The link between shoulder and elbow of a six-axis welding robot; 60 a year. Both reducers' output faces lie in the plane z = 0, and z points away from the reducers. The shoulder axis is at (0, 0), the elbow axis at (0, 560), and angles start at +x.

- Shoulder output: 135 mm across, six M12 on a 105 circle from 30°, a 10 mm dowel at 0°, grease ways at 60° and 240°.
- Elbow output: 105 mm across, six M10 on an 80 circle from 30°, dowel at 0°, grease ways at 120° and 300°.
- Grease ways lie on the screw circles and need O-rings, 8 × 1.5. At each output one takes an M6 nipple, the other an M6 plug.
- Wires enter through the middle of one output, run protected to the other, and are laid in from the outer side, as are the screws.
- 16 mm stop pins stand toward the reducers, 23 mm deep: 122 from the shoulder axis at 105°, 102 from the elbow axis at 275°. Each may take 20 kN in a crash.
- Peak torque: 1,029 N m at the shoulder, 412 at the elbow.
- A 3 mm lid closes the outer side of each hub, with four M4 screws on a 158 circle: at 60°, 180°, 260° and 340° round the shoulder axis, at 20°, 100°, 180° and 300° round the elbow axis.
- A plastic bush in the middle of each hub guides the wires. It is 50 mm across, with a 55 mm lip, 2.9 mm thick, against the reducer. M4 posts at (-21, 58) and (-27, 518) hold the wires, and an M6 earth stud stands at (-58, 560).
- Light; spatter outside.

A hollow link gives stiffness for little weight and a channel for the wires. At 60 a year a sand casting in A356, made round one core, suits it.

The arm is 180 mm wide and 65 mm high, with walls of 11 to 13 mm and a top that slopes to a 76 mm ridge. It bows 80 mm to one side. At mid-length its section modulus is about 150,000 mm³, so 1,029 N m causes 7 MPa.

Both hubs have an 18 mm floor for the reducer screws and a wide pocket open to the outer side, where screws and wires go in. A 3 mm recess centres each output. The dowel enters a slot that points at the axis, so it sets only the angle and doesn't fight the recess.

The core leaves round bosses, 38 mm across, for the stop pins. Alone, the elbow's boss would stand only 4.8 mm off the channel's side wall, and a web of sand so thin breaks or burns in. So the core leaves this gap solid up to the channel's roof, and boss, wall and hub floor are one. The corner is thick and would shrink porous, so the mould has an iron chill under it. Grease ways are threaded from inside the pocket and have ring seats on the reducer's side. All seats carry 3 mm of stock and are milled from both sides.

The part in build123d (millimetres):

```python
"""Upper arm."""

import math
from collections import namedtuple
from functools import cache
from build123d import *

UP, DOWN = Rot(0, 0, 0), Rot(180, 0, 0)  # each turns a piece's z axis that way
AHEAD = Rot(0, 90, 0)
UNDER_Z = (Align.CENTER, Align.CENTER, Align.MAX)


def polar(r, angle):
    return r * math.cos(math.radians(angle)), r * math.sin(math.radians(angle))


def circle_of(d, count, z=0, start=0):
    return [Pos(*polar(d / 2, start + 360 * k / count), z) for k in range(count)]


def both(a):
    return -a, a


def within(frame, places, then=UP):
    return [frame * place * then for place in places]


PITCH = {3: 0.5, 4: 0.7, 5: 0.8, 6: 1, 8: 1.25, 10: 1.5, 12: 1.75, 16: 2}
TAP_DRILL = {3: 2.5, 4: 3.3, 5: 4.2, 6: 5, 8: 6.8, 10: 8.5, 12: 10.2, 16: 14}
CLEAR = {3: 3.4, 4: 4.5, 5: 5.5, 6: 6.6, 8: 9, 10: 11, 12: 13.5, 16: 17.5}
DOWEL = 10
MARK_D, MARK_DEPTH = 3, 2  # a dot on each side of a joint; the two stand in line at its zero
SLIP = 0.06
STOCK, DRAFT = 3, 1.2  # on castings
Reducer = namedtuple("Reducer", "flange flange_t bolts count m pilot below top out_d out_z out_bolts out_count out_m out_bore in_bore in_d hub_d hub_z hub_bolts hub_m")
HOLLOW_RV = Reducer(222, 22, 205, 8, 10, 186, 25, 45, 150, 50, 120, 6, 10, 50, 54, 70, 90, -40, 74, 5)  # for other joints; it shapes nothing here
SHOULDER_RV = Reducer(190, 24, 176, 12, 8, 160, 24, 47, 135, 52, 105, 6, 12, 28.2, 40, 52, 0, 0, 0, 0)
ELBOW_RV = Reducer(146, 20, 135, 12, 6, 122, 20, 40, 105, 45, 80, 6, 10, 28.2, 40, 52, 0, 0, 0, 0)
CYCLOIDAL = HOLLOW_RV, SHOULDER_RV, ELBOW_RV
SEALED = {SHOULDER_RV: (60, 240), ELBOW_RV: (120, 300)}
PORT_RING = (8, 1.5)
PORT_SEAT_D, PORT_SEAT_DEPTH = PORT_RING[0] + 2 * PORT_RING[1], 0.8 * PORT_RING[1]
RECESS = 3
DOWEL_SLOT = 14
UPPER_L = 560
Stop = namedtuple("Stop", "r angle d length depth buffer_d lug_w")
SHOULDER_STOP = Stop(122, 105, 16, 50, 23, 24, 16)
ELBOW_STOP = Stop(102, 275, 16, 50, 23, 24, 16)
ARM_BOW, ARM_W, ARM_T, RIDGE_W, ARM_WALL = 80, 180, 65, 76, 11
HUB_POCKET, HUB_FLOOR, HUB_HOLE, MOUTH_LIP = 140, 18, 50, 55
SHOULDER_FLAT = [(-130, -110), (130, -110), (130, 52), (-29, 103), (-80, 72), (-130, -30)]
ELBOW_FLAT = [(-105, 412), (-29, 403), (130, 515), (130, 680), (-160, 680), (-160, 545)]
ELBOW_FILL = [(3, 442), (36, 429), (58, 498), (9, 477)]  # from the elbow stop's boss into the side wall and the hub's floor
SHOULDER_LID_BOLTS = [Pos(*polar(79, a), ARM_T) for a in (60, 180, 260, 340)]
ELBOW_LID_BOLTS = [Pos(0, UPPER_L) * Pos(*polar(79, a), ARM_T) for a in (20, 100, 180, 300)]
ARM_POSTS = [Pos(-21, 58, HUB_FLOOR), Pos(-27, UPPER_L - 42, HUB_FLOOR)]
ARM_EARTH = Pos(-58, UPPER_L, HUB_FLOOR)


def spun(profile, at=UP, mode=Mode.ADD):
    """Revolves (radius, height) corners about the z axis of a place."""
    section = Face(Wire.make_polygon([(r, 0, z) for r, z in profile]))
    add(at * Solid.revolve(section, 360, Axis.Z), mode=mode)


def block(x0, x1, y0, y1, z0, z1, mode=Mode.ADD):
    with Locations(((x0 + x1) / 2, (y0 + y1) / 2, (z0 + z1) / 2)):
        Box(abs(x1 - x0), abs(y1 - y0), abs(z1 - z0), mode=mode)


def bore(places, d, depth):
    with Locations(*places):
        Cylinder(d / 2, depth, align=UNDER_Z, mode=Mode.SUBTRACT)


def tap(places, m, depth):
    """A blind thread, drilled three pitches deeper."""
    bore(places, m, depth)
    bore(places, TAP_DRILL[m], depth + 3 * PITCH[m])


def mark(*places):
    bore(within(UP, places, Pos(0, 0, 1)), MARK_D, MARK_DEPTH + 1)


def outline(corners, radius=0):
    face = Face(Wire.make_polygon([(x, y, 0) for x, y in corners]))
    face = face if face.normal_at().Z > 0 else Face(Wire.make_polygon([(x, y, 0) for x, y in corners[::-1]]))
    return face.fillet_2d(radius, face.vertices()) if radius else face


def slot(length, width):
    with BuildSketch(mode=Mode.PRIVATE) as sketch:
        SlotOverall(length, width)
    return sketch.face()


def output_bolts(unit, z):
    return circle_of(unit.out_bolts, unit.out_count, z, 30)


def output_dowels(unit, z):
    return circle_of(unit.out_bolts, 2 if unit in CYCLOIDAL else 1, z)


def link_dowel(unit, z):
    """The arm is centred on each output by a recess, so one dowel clocks it there, in a slot that points at the axis"""
    return output_dowels(unit, z)[0]


def link_slot(unit, z):
    return link_dowel(unit, z) * slot(DOWEL_SLOT, DOWEL + SLIP / 2)


def grease_ways(unit, z):
    return [Pos(*polar(unit.out_bolts / 2, a), z) for a in SEALED[unit]]


BOW_R = (ARM_BOW ** 2 + UPPER_L ** 2 / 4) / (2 * ARM_BOW)
BOW_ANGLE = math.degrees(math.asin(UPPER_L / 2 / BOW_R))
HUBS = [Pos(0, 0), Pos(0, UPPER_L)]
ARM_PINS = [hub * Pos(*polar(stop.r, stop.angle)) * DOWN for hub, stop in zip(HUBS, (SHOULDER_STOP, ELBOW_STOP))]


def along_bow(half_section, ends=True):
    """A section, given as (half width, z), swept along the arm's bow and turned round both hubs."""
    corners = [(BOW_R + w, 0, z) for w, z in half_section] + [(BOW_R - w, 0, z) for w, z in half_section[::-1]]
    start = Pos(BOW_R - ARM_BOW, UPPER_L / 2) * Rot(0, 0, 180 - BOW_ANGLE)
    with BuildPart(mode=Mode.PRIVATE) as part:
        add(start * Solid.revolve(Face(Wire.make_polygon(corners)), 2 * BOW_ANGLE, Axis.Z))
        if ends:
            half = Face(Wire.make_polygon([(0, 0, half_section[0][1]), *[(w, 0, z) for w, z in half_section], (0, 0, half_section[-1][1])]))
            add([hub * Rot(0, 0, a) * Solid.revolve(half, 180, Axis.Z) for hub, a in zip(HUBS, (180 + BOW_ANGLE, -BOW_ANGLE))])
    return part.part


@cache
def upper_arm_core():
    half = ARM_W / 2 - ARM_WALL
    with BuildPart() as part:
        add(along_bow([(half - 4, ARM_WALL), (half - 1, ARM_WALL + 3), (half - 1, 23), (RIDGE_W / 2 - 4, ARM_T - 1 - ARM_WALL)], ends=False))
        bore([hub * Pos(0, 0, HUB_FLOOR + STOCK) for hub in HUBS], ARM_W - 10, ARM_T)
        bore(ARM_PINS, 38, SHOULDER_STOP.depth + 9)  # leaves the stop pins' bosses
        extrude(outline(ELBOW_FILL), ARM_T, mode=Mode.SUBTRACT)  # a web of sand 4.8 thick would break here
        for hub in HUBS:
            spun([(0, HUB_FLOOR + STOCK), (HUB_POCKET / 2, HUB_FLOOR + STOCK), (HUB_POCKET / 2, ARM_T + STOCK), (HUB_POCKET / 2 - 2, ARM_T + 35), (0, ARM_T + 35)], hub)
    return part.part


@cache
def upper_arm_skin():
    with BuildPart() as part:
        add(along_bow([(ARM_W / 2 + 45, 0), (RIDGE_W / 2 + 5, ARM_T - 3), (RIDGE_W / 2, ARM_T - 1)]))
        for flat in (SHOULDER_FLAT, ELBOW_FLAT):
            extrude(outline(flat, 25), ARM_T + STOCK, taper=DRAFT)
        add(along_bow([(ARM_W / 2, 0), (ARM_W / 2 - 1.6, ARM_T + 2 * STOCK)]), mode=Mode.INTERSECT)
        for hub, unit in zip(HUBS, (SHOULDER_RV, ELBOW_RV)):
            spun([(0, -RECESS), (unit.out_d / 2 + 7, -RECESS), (unit.out_d / 2 + 9, 0), (0, 0)], hub)
    return part.part


with BuildPart() as part:
    add(upper_arm_skin())
    add(upper_arm_core(), mode=Mode.SUBTRACT)
    block(*both(UPPER_L), -UPPER_L, 2 * UPPER_L, ARM_T, 2 * ARM_T, Mode.SUBTRACT)
    for hub, unit in zip(HUBS, (SHOULDER_RV, ELBOW_RV)):
        bore([hub], unit.out_d, RECESS)
        bore([hub * Pos(0, 0, HUB_FLOOR + STOCK)], HUB_POCKET - 4, STOCK)
        bore([hub * Pos(0, 0, HUB_FLOOR)], HUB_HOLE, HUB_FLOOR)
        bore([hub * DOWN], MOUTH_LIP + 0.5, RECESS)
        bore(within(hub, output_bolts(unit, HUB_FLOOR)), CLEAR[unit.out_m], HUB_FLOOR)
        extrude(hub * link_slot(unit, 0), HUB_FLOOR, mode=Mode.SUBTRACT)
        bore(within(hub, grease_ways(unit, HUB_FLOOR)), TAP_DRILL[6], HUB_FLOOR)
        bore(within(hub, grease_ways(unit, HUB_FLOOR)), 6, 10)
        bore(within(hub, grease_ways(unit, 0), DOWN), PORT_SEAT_D, PORT_SEAT_DEPTH)
    tap([ARM_EARTH], 6, 10)
    tap(SHOULDER_LID_BOLTS + ELBOW_LID_BOLTS + ARM_POSTS, 4, 10)
    bore(ARM_PINS, SHOULDER_STOP.d, SHOULDER_STOP.depth + 1.5)
    mark(*within(Pos(ARM_W / 2, 0, 6), HUBS, AHEAD))

result = part.part
```
